- Carries an actuator's thrust from its piston to the tip outside: 5 kN push or pull, at up to 500 mm/s.
- Datum: the piston's front face. The piston has an M39 x 1.5 internal thread, 18 deep from there.
- The tip's shoulder sits 373 mm ahead of the datum. The tip has an M34 x 1.5 external thread, 18 long.
- The rod slides through a dry PTFE-lined bush, 40 mm bore and 25 long, then a polyurethane wiper.
- A screw turns inside the rod; its end is steadied by a 31.5 mm plastic sleeve that slides along the rod's bore.
- Dusty indoor air. 360 a year.

A dry bush and a wiper want a hard, smooth surface that doesn't rust. So the rod is C45 tube, turned, ground and hard chromed 20 µm thick. It is ground to 39.92 mm, and the chrome brings it to 39.96 mm, which is f7, to run in the 40 mm bush.

The 32 mm bore gives the screw's sleeve half a millimetre of play. The rod is 391 long, the 373 mm plus 18 mm of thread in the piston.

A 3 mm relief behind the rear thread gives the threading tool its run-out. It is also the weakest section, 36.7 mm outside and 32 inside: 5,000 N / 254 mm² = 20 MPa, which is low for C45. In front the bore opens to the M34 thread, with 3 mm of run-out behind it, and keeps a wall of almost 3 mm.

The model, in CadQuery:

```python
"""Push rod. Z runs forward from its rear end, 18 mm behind the piston's front face."""

import cadquery as cq

STROKE = 300
OVERTRAVEL = 15
TRAVEL = STROKE + 2 * OVERTRAVEL
EDGE = 0.5
BARREL_L = 416
SPIGOT_L = 8
BLOCK_L = 36
CAP_L = 22
BOSS_L = 11
REAR_BUFFER_T = 10
REAR_SUNK = 6
FRONT_BUFFER, FRONT_SUNK = (58, 49, 10), 7  # outside, inside, thickness
Z_CAP = BLOCK_L + BARREL_L
NUT_FLANGE_T = 10
Z_BALL_NUT = BLOCK_L + SPIGOT_L - REAR_SUNK + REAR_BUFFER_T
Z_PISTON, Z_FRONT_BUFFER = Z_BALL_NUT + NUT_FLANGE_T, Z_CAP - SPIGOT_L + FRONT_SUNK - FRONT_BUFFER[2]
SKIRT_L = Z_FRONT_BUFFER - TRAVEL - Z_PISTON
NOSE_L = 6
PISTON_L = SKIRT_L + NOSE_L
ROD_D, ROD_PROUD = 40, 5
ROD_FIT = ROD_D - 0.08  # f7 with its chrome
ROD_BORE = 32
ROD_THREAD = 39
ROD_THREAD_L = 18
TIP_THREAD = 34
TIP_THREAD_L = 18
RELIEF_W, RELIEF_D = 3, 2.3  # DIN 76
Z_ROD = Z_PISTON + PISTON_L - ROD_THREAD_L
Z_TIP = Z_CAP + CAP_L + BOSS_L + ROD_PROUD
ROD_L = Z_TIP - Z_ROD
Z_TIP_BORE = ROD_L - TIP_THREAD_L - RELIEF_W

# The half section of the rod: up the outside, then back down the bore
result = (
    cq.Workplane("XZ")
    .moveTo(ROD_THREAD / 2 - 1, 0)
    .lineTo(ROD_THREAD / 2, 1)
    .lineTo(ROD_THREAD / 2, ROD_THREAD_L - RELIEF_W)
    .lineTo((ROD_THREAD - RELIEF_D) / 2, ROD_THREAD_L - RELIEF_W)
    .lineTo((ROD_THREAD - RELIEF_D) / 2, ROD_THREAD_L)
    .lineTo(ROD_FIT / 2, ROD_THREAD_L)
    .lineTo(ROD_FIT / 2, ROD_L - EDGE)
    .lineTo(ROD_FIT / 2 - EDGE, ROD_L)
    .lineTo(TIP_THREAD / 2 + EDGE, ROD_L)
    .lineTo(TIP_THREAD / 2, ROD_L - EDGE)
    .lineTo(TIP_THREAD / 2, Z_TIP_BORE)
    .lineTo(ROD_BORE / 2, Z_TIP_BORE)
    .lineTo(ROD_BORE / 2, EDGE)
    .lineTo(ROD_BORE / 2 + EDGE, 0)
    .close()
    .revolve(360, (0, 0, 0), (0, 1, 0))
)
```
